The underside of a robot's suction gripper must spread one vacuum supply to four cups and carry their load. Datum: centre of the upper face, depth downward.

- Cup stems: G1/8, 6 mm of thread, screwed in from below with thread sealant at x ±25, y ±26 mm. Air enters their upper ends.
- A flat deck of 84 × 76 mm lies on the upper face. Its air ports are at y −19, x −25, 0 and 25 mm.
- Four M4 studs come through the deck at x ±34, y ±30 mm and reach 7 mm further. They clamp the deck down.
- Deck screws at (−12, 3) and (−12, 21) mm must stay outside the vacuum.
- A box of 107 × 87 mm inside surrounds it, with four M2.5 screws in each long side at x ±14 and ±34, depth 4 mm. The box ends at depth 8 mm.
- The pump blows into the box; its air must get out.
- 60 kPa of vacuum; packs up to 2 kg.
- 1,500 a year.

Joining the cups by hoses would need four fittings and leave four places to leak. I put the air paths into the plate itself. It is 6061, 106.5 × 86.5 × 8 mm, which leaves 0.25 mm to the box all round.

An H of channels, 4 mm wide and 2 mm deep, links the four cup holes and passes under all three ports. The stems fill the lower 6 mm of the plate, so their ends open just into the channels.

One sealing cord of 1 mm follows the H in a groove 0.8 mm deep, so it is squeezed by 20%. Its U-shaped path keeps studs and deck screws outside the vacuum. The M4 threads go right through and give the studs 7 mm of grip.

Milling suits it: channels, groove and the larger threads share one face, and the eight M2.5 side holes need other set-ups. A 4 mm hole at x 48, beyond the deck's edge, lets the pump's air out. Black paint finishes it.

The model, in CadQuery:

```python
"""Manifold. z runs downward: the upper face, from which depths count, is at z = 114 and the underside at z = 122. UP means +z, so it points down in use."""

import math
import cadquery as cq

CORD_GROOVE = 1.5
CORD_DEPTH = 0.8
BOX_L = 112
BOX_W = 92
BOX_R = 6
BOX_WALL = 2.5
BOX_SCREWS, BOX_SCREW_Z, BOX_PLAY = (-34, -14, 14, 34), 118, 0.5
PILLARS = [(x, y) for x in (-34, 34) for y in (-30, 30)]
DECK_TOP = 109
DECK_T = 5
MANIFOLD_T = 8
MANIFOLD_TOP = DECK_TOP + DECK_T
MANIFOLD = (BOX_L - 2 * BOX_WALL - BOX_PLAY, BOX_W - 2 * BOX_WALL - BOX_PLAY, BOX_R - BOX_WALL)
CUPS = [(x, y) for x in (-25, 25) for y in (-26, 26)]
CHANNEL_W, CHANNEL_DEPTH, CHANNEL_Y, VENT_AT = 4, 2, -19, (48, 0)
G18 = 9.728
UP = (0, 0, 1)
DRILL_POINT = math.tan(math.radians(20))
SCREW_D, SCREW_PITCH, SCREW_THREAD = 2.5, 0.45, 6.3


def deck_seal_line():
    """Round the cups and their channels; the holes of pillars and pump stay outside it"""
    (x, y), off = CUPS[-1], 6.25
    half = [(x + off, -y - off), (x + off, y + off), (x - off, y + off), (x - off, CHANNEL_Y + off)]
    points = half + [(-u, v) for u, v in half[::-1]]
    line = cq.Wire.makePolygon([cq.Vector(u, v, MANIFOLD_TOP) for u, v in points], close=True)
    return line.fillet2D(6, line.Vertices())


def cord_groove(line):
    edges = line.offset2D(CORD_GROOVE / 2) + line.offset2D(-CORD_GROOVE / 2)
    return (
        cq.Workplane(cq.Plane((0, 0, MANIFOLD_TOP), (1, 0, 0), UP))
        .newObject(edges)
        .toPending()
        .extrude(CORD_DEPTH)
    )


def side_hole():
    """The room that a tapped hole for a box screw takes, drilled from the origin along -y"""
    r, core = SCREW_D / 2, (SCREW_D - SCREW_PITCH) / 2
    depth = SCREW_THREAD + 1.6 * SCREW_PITCH
    return (
        cq.Workplane("XY")
        .polyline([
            (0, 0),
            (r, 0),
            (r, -SCREW_THREAD),
            (core, -SCREW_THREAD),
            (core, -depth),
            (0, -depth - core * DRILL_POINT),
        ])
        .close()
        .revolve(360, (0, 0), (0, 1))
    )


def make_manifold():
    length, width, radius = MANIFOLD
    (cup_x, cup_y) = CUPS[-1]
    manifold = (
        cq.Workplane("XY", origin=(0, 0, MANIFOLD_TOP))
        .rect(length, width)
        .extrude(MANIFOLD_T)
        .edges("|Z")
        .fillet(radius)
        # The H of grooves that joins the four cups, each from end to end
        .pushPoints([(-cup_x, 0), (cup_x, 0)])
        .slot2D(2 * cup_y + CHANNEL_W, CHANNEL_W, 90)
        .cutBlind(CHANNEL_DEPTH)
        .pushPoints([(0, CHANNEL_Y)])
        .slot2D(2 * cup_x + CHANNEL_W, CHANNEL_W)
        .cutBlind(CHANNEL_DEPTH)
        .cut(cord_groove(deck_seal_line()))
        # G1/8, ISO 228
        .pushPoints(CUPS)
        .circle(G18 / 2)
        .cutBlind(MANIFOLD_T)
        .pushPoints(PILLARS + [VENT_AT])
        .circle(4 / 2)
        .cutBlind(MANIFOLD_T)
    )
    for x in BOX_SCREWS:
        hole = side_hole().translate((x, width / 2, BOX_SCREW_Z))
        manifold = manifold.cut(hole).cut(hole.mirror("XZ"))
    return manifold


result = make_manifold()
```
